This part closes a toaster's underside, lets cooling air in and guides two crumb trays. Datum: machine centre, z = 0 at its underside, front at negative y.

It lies inside a plastic plinth with a clear opening of 334 x 334 mm. Feet are screwed up through it at (±144, ±156) with 3.5 mm screws. M4 screws at (0, −93) and (0, 63) tie it through steel spacers to the earthed frame.

The trays are 75 mm wide with rims 5 mm high, centred on x = ±95. They slide in from the front through mouths 80 mm wide, often at a slant, and their noses must stop at y = 68.6. Their pulls are 79 mm wide, end at y = −150, and are gripped from below. Plinth ribs hang down to z = 8.2.

Air is needed along the middle and across the rear, behind y = 80. Dry crumbs, warm air, 15,000 a year.

The plate has to be earthed, stay flat and carry guides, so it is galvanised DX51D, 0.8 mm, from a progressive die. At 332 x 332 mm it drops into the plinth with about 1 mm around it.

The tray guides are bent up from the plate itself, which saves separate rails. Each is 178 mm long and 7 mm high, 1.2 mm below the plinth's ribs. A pair converges by 1.3° a side: the gap beside the tray falls from about 4.5 mm at the front to 0.5 mm at the rear, so a slanted tray straightens as it goes in. A 20 mm tab stops each nose.

Two cut-outs, 81 mm wide, let a finger reach the pulls. Air enters by 54 slots of 30 x 4 mm: 24 along the middle and 30 across the rear, about 63 cm² in all.

CAD program (CadQuery, mm):

```python
"""Bottom plate. Here z = 0 is the floor under the feet, so the plate's underside, the brief's z = 0, lies at z = 15."""

from math import cos, radians, sin
import cadquery as cq

Y, Z = cq.Vector(0, 1, 0), cq.Vector(0, 0, 1)
SIDES = (-1, 1)
WIDTH = 330
DEPTH = 330
FRONT = -DEPTH / 2
SLOT_L = 140
SLOT_Y = -15
VENT_L, VENT_W, VENT_PITCH = 30, 4, 9
FOOT_H = 15
FOOT_X = 144
FOOT_Y = 156
PLATE_T = 0.8
TRAY_X = 95
PULL_W = 79
PULL_BACK = -150
TRAY_W = 75
TRAY_T = 0.5
TRAY_BACK = 62
NOSE_L, NOSE_SLOPE, RAIL_L, RAIL_Y, RAIL_H, RAIL_GAP, RAIL_FLARE = 7, 30, 178, -49, 7, 2.5, 1.3  # the rails open toward the mouth
TRAY_STOP = TRAY_BACK + 2 * TRAY_T * sin(radians(NOSE_SLOPE)) + NOSE_L * cos(radians(NOSE_SLOPE))
CAGE_L = SLOT_L - 2
CAGE_FRONT, CAGE_REAR = SLOT_Y - CAGE_L / 2, SLOT_Y + CAGE_L / 2
INTAKE_Y = 102
M4_CLEAR = 5
CAGE_YS = (CAGE_FRONT - 9, CAGE_REAR + 9)
SPINE_SCREWS = [(0, y) for y in CAGE_YS]
FEET = [(a * FOOT_X, b * FOOT_Y) for a in SIDES for b in SIDES]


def flange(corner, way, turn, width, reach, t, tip=1):
    """A flange bent square on an inside radius of t: the sheet runs along way to the outside corner, then reach along turn."""
    c = cos(radians(45))
    bent = (
        cq.Workplane("XY", origin=(0, 0, -width / 2))
        .moveTo(-2 * t, 0)
        .threePointArc((-2 * t + 2 * t * c, 2 * t - 2 * t * c), (0, 2 * t))
        .lineTo(0, reach)
        .lineTo(-t, reach)
        .lineTo(-t, 2 * t)
        .threePointArc((-2 * t + t * c, 2 * t - t * c), (-2 * t, t))
        .close()
        .extrude(width)
        .edges("|X and >Y")
        .fillet(tip)
    )
    place = cq.Location(cq.Plane(corner, way, way.cross(turn)))
    return cq.Workplane(obj=bent.val().moved(place))


def lance(plate, corner, way, turn, width, reach, t, tip=1):
    """The same flange, bent out of a window with reliefs."""
    gap = max(1.5 * t, 2)
    length = reach + 1.2 * t + gap
    tab = cq.Workplane("XY").center(-2.5 * t, 0).rect(t, width).extrude(t)
    window = (
        cq.Workplane("XY")
        .center(-3 * t + length / 2, 0)
        .rect(length, width + 2 * gap)
        .extrude(t)
        .edges("|Z")
        .fillet(0.8)
        .cut(tab)
    )
    place = cq.Location(cq.Plane(corner, way, turn))
    return (
        plate.cut(cq.Workplane(obj=window.val().moved(place)))
        .union(flange(corner, way, turn, width, reach, t, tip))
    )


# a finger reaches the pulls from below
pulls = (
    cq.Workplane("XY", origin=(0, 0, FOOT_H))
    .pushPoints([(s * TRAY_X, FRONT) for s in SIDES])
    .rect(PULL_W + 2, 2 * (PULL_BACK + 1 - FRONT))
    .extrude(PLATE_T)
    .edges("|Z")
    .fillet(2)
)
vents = (
    cq.Workplane("XY", origin=(0, SLOT_Y - 20, FOOT_H))
    .rarray(48, 2 * VENT_PITCH, 2, 12)
    .slot2D(VENT_L, VENT_W)
    .extrude(PLATE_T)
)
intake = (
    cq.Workplane("XY", origin=(0, INTAKE_Y, FOOT_H))
    .rarray(48, VENT_PITCH, 6, 5)
    .slot2D(VENT_L, VENT_W)
    .extrude(PLATE_T)
)
screws = (
    cq.Workplane("XY", origin=(0, 0, FOOT_H))
    .pushPoints(FEET + SPINE_SCREWS)
    .circle(M4_CLEAR / 2)
    .extrude(PLATE_T)
)
plate = (
    cq.Workplane("XY", origin=(0, 0, FOOT_H))
    .rect(WIDTH + 2, DEPTH + 2)
    .extrude(PLATE_T)
    .edges("|Z")
    .fillet(4)
    .cut(pulls)
    .cut(vents)
    .cut(intake)
    .cut(screws)
)

for s in SIDES:  # two rails, wider than the mouth at their front ends, steer each tray to a stop
    for k in SIDES:
        flare = radians(k * RAIL_FLARE)
        corner = cq.Vector(s * TRAY_X + k * (TRAY_W / 2 + RAIL_GAP + PLATE_T), RAIL_Y, FOOT_H)
        plate = lance(plate, corner, cq.Vector(k * cos(flare), k * sin(flare), 0), Z, RAIL_L, RAIL_H, PLATE_T)
    plate = lance(plate, cq.Vector(s * TRAY_X, TRAY_STOP + PLATE_T, FOOT_H), Y, Z, 20, RAIL_H, PLATE_T)

result = plate
```
